We need 80 pivots a year for the gimbals of a trowelling robot. Each joins an aluminium side plate to a bearing in the frame, so that the gimbal can rock by ±5.3°.

Measure from the plate's outer face. The plate is 12 mm thick, on the inner side, with a 20 mm reamed hole. Nothing may stand out of its inner face, since a gear head moves there. Outside, a 30 × 47 × 9 bearing lies from 2 to 11 mm in an upright whose far face is at 14 mm.

The radial load reaches 2.6 kN, or 3.8 kN at the tilt servo's current limit, and reverses. The pivot mustn't turn or work loose in the plate. The bearing is pressed on while the plate lies on the bench.

The pivot is short and stiff: 3.8 kN acts at the bearing's middle, 6.5 mm from the plate, and bends it by only 25 Nm. So fits and faces matter more than strength.

I turn it from 42CrMo4 in three steps. The 20.04 mm spigot is pressed into the plate with 0.04 mm of interference, so it needs no screw or key in the little room there is. It is 11.5 mm long and stays 0.5 mm below the plate's inner face. A 34 mm collar, 2 mm thick, stops the press stroke and gives the bearing's inner ring its shoulder. The 30.01 mm seat is 10 mm long; it carries the full ring and ends at 12 mm, inside the upright.

A 12 mm bore runs right through. It takes out weight, and the bending stress at the spigot is still only about 36 MPa.

The model, in FreeCAD:

```python
"""Gimbal pin. z points outward from the gimbal's middle; the plate's outer face, the brief's datum, is at z = 75."""

import FreeCAD as App
import Part
from FreeCAD import Vector

PRESS = 0.04  # interference of pressed pins, bushes and keys
K5 = 0.01
EDGE = 0.5  # lead-in chamfers
TUBE = 25
RAIL_Y = 102
RAIL_IN = RAIL_Y - TUBE / 2
PLATE = 12
GIMBAL_Y = 63  # half the inner width
PIN_D = 30  # ISO 15, 6906
PIN_SPIGOT = 20
PIN_SHOULDER = 34
PIN_BEARING_W = 9
CHEEK_SHIM = 0.5  # chosen from 0 to 1, to suit the welded frame
CHEEK_OUT = RAIL_IN - CHEEK_SHIM
CHEEK_Y = CHEEK_OUT - PLATE

start = GIMBAL_Y + 0.5
plate_out = GIMBAL_Y + PLATE
end = CHEEK_Y + PIN_BEARING_W + 1

spigot_r = (PIN_SPIGOT + PRESS) / 2
shoulder_r = PIN_SHOULDER / 2
seat_r = (PIN_D + K5) / 2
bore_r = 12 / 2

# (radius, z) along the outside, then back down the bore
outside = [
    (spigot_r - EDGE, start),
    (spigot_r, start + EDGE),
    (spigot_r, plate_out),
    (shoulder_r - EDGE, plate_out),
    (shoulder_r, plate_out + EDGE),
    (shoulder_r, CHEEK_Y - EDGE),
    (shoulder_r - EDGE, CHEEK_Y),
    (seat_r, CHEEK_Y),
    (seat_r, end - EDGE),
    (seat_r - EDGE, end),
]
bore = [
    (bore_r + EDGE, end),
    (bore_r, end - EDGE),
    (bore_r, start + EDGE),
    (bore_r + EDGE, start),
]
loop = outside + bore + [outside[0]]

half_section = Part.Face(Part.makePolygon([Vector(r, 0, z) for r, z in loop]))

result = half_section.revolve(Vector(0, 0, 0), Vector(0, 0, 1), 360)
Part.show(result)
```
